This is the back half of a plug-in keypad, 69 x 133 mm with 3 mm corners. Datum: middle of its rear face, z toward the user. The front half starts at z 7 and has a recess inside its rim, 67.2 x 131.2 mm and 1.5 deep. A 2 mm foam ring lies between the halves and wants 25 to 40% squeeze.

The circuit board's rear face lies at z 9. Screws of 2.2 x 9.5 mm pass it at x ±26, y -46, -4.5 and 60.5, into bosses that start at z 10.6. The board needs backing along y -62.1 and 11.5, where a key seal presses on it. Its plug, flange 30.8 x 12.5 mm, faces backward at y -12. Two latches 10 mm wide enter from behind at y ±50 and hook outward by 0.5 mm. They let go at 30 N. Yearly number: 4,000.

The shell is a shallow tray, moulded in PC-ABS, which is tough, flame-retardant and holds its size for the latches. Its floor is 2 mm thick and its sides about 2.2.

The outer wall stops at z 5.6, which leaves 1.4 mm for the foam, a squeeze of 30%. Inside it a tongue of 67 x 131 mm rises to z 8.2 and locates in the front half with 0.1 mm play.

Six bosses carry the board at z 9. They are hollow from behind, so the screw heads sit at z 7 and each screw gets 5.9 mm into the front half. The upper two are joined to the wall at the top end. Two ribs 1.2 mm thick back the board under the key seal.

The floor has an opening for the plug and two slots of 11 x 3.2 mm, whose outer edges the latches grip. Everything draws straight out of the mould.

The model, in FreeCAD:

```python
"""Keypad rear shell."""

import math

import FreeCAD as App
import Part
from FreeCAD import Vector

HEIGHT = 680
WIDTH = 308
MOULD_R = 0.5  # inside radius of the mouldings
DRAFT = 1
KEYPAD_W, KEYPAD_H, KEYPAD_R = 69, 133, 3
KEYPAD_SPLIT = 7
KEYPAD_WALL = 2
KEYPAD_REAR_WALL = 2.2
KEYPAD_TONGUE = (1, 1.2, 0.1)  # the shells lap over each other: step, height, play
KEYPAD_GASKET_GAP = 1.4
KEYPAD_SHOULDER = KEYPAD_SPLIT - KEYPAD_GASKET_GAP
KEYPAD_BOARD_Z = 9
KEYPAD_SCREWS = [(s * 26, y) for y in (-46, -4.5, 60.5) for s in (-1, 1)]
KEYPAD_BOSS_D, KEYPAD_WELL_D, KEYPAD_SCREW_Z = 5, 4.8, 7
MAT = (-31.5, 31.5, -63, 13.9)
MAT_RIB_T = 1.2
MAT_RIB_Y = (-62.1, 11.5)
PLUG_Y = -12  # the D-sub plug
LATCH_Y = 50
LATCH_W = 10
DSUB_FLANGE = (30.8, 12.5, 1)


def tan(degrees):
    return math.tan(math.radians(degrees))


def pads(points, width, height, radius):
    """Cutters with round corners, through the whole shell."""
    solids = []
    for x, y in points:
        box = Part.makeBox(width, height, KEYPAD_BOARD_Z + 2, Vector(x - width / 2, y - height / 2, -1))
        solids.append(box.makeFillet(radius, [e for e in box.Edges if e.BoundBox.ZLength > 1]))
    return solids


def discs(points, diameter):
    """Round cutters through the whole shell."""
    return [Part.makeCylinder(diameter / 2, KEYPAD_BOARD_Z + 2, Vector(x, y, -1)) for x, y in points]


def outline(points):
    return Part.Face(Part.makePolygon([*points, points[0]]))


def cones(points, diameter, start, end, draft=DRAFT):
    """Drafted bosses or cored holes along z: the diameter holds at start and grows toward end."""
    radii = diameter / 2, diameter / 2 + abs(end - start) * tan(draft)
    low, high = radii if end > start else radii[::-1]
    return [Part.makeCone(low, high, abs(end - start), Vector(x, y, min(start, end))) for x, y in points]


def frustum(rear, front, radius):
    """A block with leaning sides and round corners between two rectangles (half width, y0, y1, z)."""
    (w0, a0, b0, z0), (w1, a1, b1, z1) = rear, front
    side = outline([Vector(-WIDTH, y, z) for y, z in ((a0, z0), (b0, z0), (b1, z1), (a1, z1))])
    end = outline([Vector(x, -HEIGHT, z) for x, z in ((-w0, z0), (w0, z0), (w1, z1), (-w1, z1))])
    block = side.extrude(Vector(2 * WIDTH, 0, 0)).common(end.extrude(Vector(0, 2 * HEIGHT, 0))).Solids[0]
    if radius:
        block = block.makeFillet(radius, [e for e in block.Edges if e.BoundBox.ZLength > abs(z1 - z0) / 2])
    return block


def drafted(half, y0, y1, start, end, radius, draft=DRAFT):
    """A block that has these sizes at z = start and narrows toward z = end."""
    lean = abs(end - start) * tan(draft)
    return frustum((half, y0, y1, start), (half - lean, y0 + lean, y1 - lean, end), radius)


def keypad_block(grow, start, end, draft):
    """The keypad's outline grown all round, from z = start, narrowing toward end."""
    return drafted(KEYPAD_W / 2 + grow, -KEYPAD_H / 2 - grow, KEYPAD_H / 2 + grow, start, end, max(KEYPAD_R + grow, 1), draft)


def props(end):
    """Ribs from the board down to z = end; they back the board under the mat's seal."""
    return [
        drafted(MAT[1] - 2, y - MAT_RIB_T / 2, y + MAT_RIB_T / 2, KEYPAD_BOARD_Z, end, 0, -0.6 * DRAFT)
        for y in MAT_RIB_Y
    ]


(thick, high, _), boss = KEYPAD_TONGUE, KEYPAD_WELL_D + 2.8
rim = KEYPAD_SPLIT + high

wells = [
    well.makeFillet(MOULD_R / 2, [e for e in well.Edges if abs(e.CenterOfMass.z - KEYPAD_SCREW_Z) < 1e-3])
    for well in cones(KEYPAD_SCREWS, KEYPAD_WELL_D, KEYPAD_SCREW_Z, 0)
]

# The room inside the shell
room = keypad_block(-KEYPAD_REAR_WALL, rim, KEYPAD_WALL, DRAFT)
reach = boss / 2 + 0.3
tie = drafted(reach, -reach, 3 * reach, KEYPAD_WALL, KEYPAD_BOARD_Z, reach - 0.2)  # joins the upper bosses to the wall
room = room.cut([tie.translated(Vector(x, y, 0)) for x, y in KEYPAD_SCREWS[-2:]])
# upright edges where the ties meet the wall
tie_x = KEYPAD_SCREWS[-1][0]
wall_y = KEYPAD_H / 2 - KEYPAD_REAR_WALL
corners = [
    e for e in room.Edges
    if e.BoundBox.ZLength > 1
    and abs(e.CenterOfMass.y - wall_y) < 0.2
    and abs(abs(e.CenterOfMass.x) - tie_x) < reach
]
room = room.makeFillet(2 * MOULD_R, corners)
room = room.cut(cones(KEYPAD_SCREWS[:-2], boss, KEYPAD_BOARD_Z, KEYPAD_WALL) + props(KEYPAD_WALL))
room = room.makeFillet(MOULD_R, [e for e in room.Edges if abs(e.CenterOfMass.z - KEYPAD_WALL) < 1e-3])

# The shell
shell = keypad_block(0, KEYPAD_SHOULDER, 0, DRAFT)
shell = shell.fuse(keypad_block(thick - KEYPAD_WALL, KEYPAD_SHOULDER, rim, DRAFT)).removeSplitter()
# the foot of the tongue, inside the shoulder's outer edge
roots = [
    e for e in shell.Edges
    if abs(e.CenterOfMass.z - KEYPAD_SHOULDER) < 1e-3
    and all(abs(v.X) < (KEYPAD_W - thick) / 2 and abs(v.Y) < (KEYPAD_H - thick) / 2 for v in e.Vertexes)
]
shell = shell.makeFillet(MOULD_R / 5, roots)
shell = shell.cut(room)
# ribs and bosses rise above the rim to the board
shell = shell.fuse(props(rim) + cones(KEYPAD_SCREWS, KEYPAD_BOSS_D, KEYPAD_BOARD_Z, rim, 55)).removeSplitter()
shell = shell.cut(wells)
shell = shell.cut(
    discs(KEYPAD_SCREWS, 2.5)
    + pads([(0, PLUG_Y)], DSUB_FLANGE[0] + 2, DSUB_FLANGE[1] + 1, 1)
    + pads([(0, s * (LATCH_Y - 1.5)) for s in (-1, 1)], LATCH_W + 1, 3.2, MOULD_R)
)

result = shell.removeSplitter()
Part.show(result)
```
